The moving plate of an electromagnetic holding brake: springs push it forward onto a friction ring, the magnet pulls it back 0.15 mm.

Datum: shaft axis, angles seen from the rear.
- Magnet behind: poles 13 to 23 and 35.4 to 49 mm across; release takes 0.24 mWb.
- Four springs, 4.6 mm across, 28.4 N each, radius 21 at 12°, 112°, 192° and 292°.
- Friction ring in front, 30 to 36.4 mm across.
- Three fixed posts, 3.8 mm across, radius 21 at 96°, 216° and 336°, guide the plate and take its torque; allow 1 Nm.
- Shaft, 11.8 mm, turns in the middle.
- M3 screws pass at radius 21.8, 30°, 150° and 270°. Leads pass outside radius 20.5, from 44° to 80° and at 128°.

Thickness is yours but must hold ±0.02 mm. Dry, up to 155 °C at the coil. 10,000 a year.

Flux sets the thickness. All 0.24 mWb crosses the plate at the inner pole's edge, 23 mm across. At 2.5 mm thick that section is π × 23 × 2.5 = 181 mm² and carries 1.3 T, which soft steel does easily. At 1.5 mm it would be 2.2 T, past saturation.

DC01 is soft magnetically and stamps well. Both faces are then ground, for flat contact and the ±0.02 mm, and the plate is blackened.

The outline is 49 mm across to cover both poles. Three channels in the rim, down to radius 20, pass the screws and leads and leave metal in front of every spring.

Three notches, 3.9 mm wide and open to the rim, slide on the posts with 0.1 mm of play in all. Each takes 1 Nm/(3 × 21 mm) = 16 N. The 13 mm bore matches the inner pole and clears the shaft by 0.6 mm.

The part in build123d (millimetres):

```python
"""Brake armature. It covers both poles of the brake body."""

from math import cos, radians, sin
from build123d import *

FRAME = 55
BRAKE_D = 49
BRAKE_BORE = 13
CHANNELS, CHANNEL_R = ((24, 82), (122, 156), (264, 276)), 20  # ways for tie screws and leads: angles and floor
ARMATURE_T = 2.5
BRAKE_R = 21  # circle of spacers (the fixed posts) and springs
SPACER_ANGLES = (96, 216, 336)
SPACER_NOTCH = 3.9


def polar(radius, angle):
    return radius * cos(radians(angle)), radius * sin(radians(angle))


SPACERS = [polar(BRAKE_R, a) for a in SPACER_ANGLES]


def brake_outline(channels=CHANNELS, floor=CHANNEL_R):
    """A disc with channels in its rim for the tie screws and the leads."""
    with BuildSketch() as sketch:
        Circle(BRAKE_D / 2)
        for start, end in channels:
            Polygon((0, 0), polar(FRAME, start), polar(FRAME, end), align=None, mode=Mode.SUBTRACT)
        Circle(floor)
        fillet([v for wall in sketch.edges().filter_by(GeomType.LINE) for v in wall.vertices()], 1.5)
    return sketch.sketch


with BuildPart() as armature:
    with BuildSketch():
        add(brake_outline())
        Circle(BRAKE_BORE / 2, mode=Mode.SUBTRACT)
        with PolarLocations(BRAKE_R + 2, len(SPACERS), SPACER_ANGLES[0]):
            SlotCenterToCenter(4, SPACER_NOTCH, mode=Mode.SUBTRACT)
    extrude(amount=ARMATURE_T)

result = armature.part
```
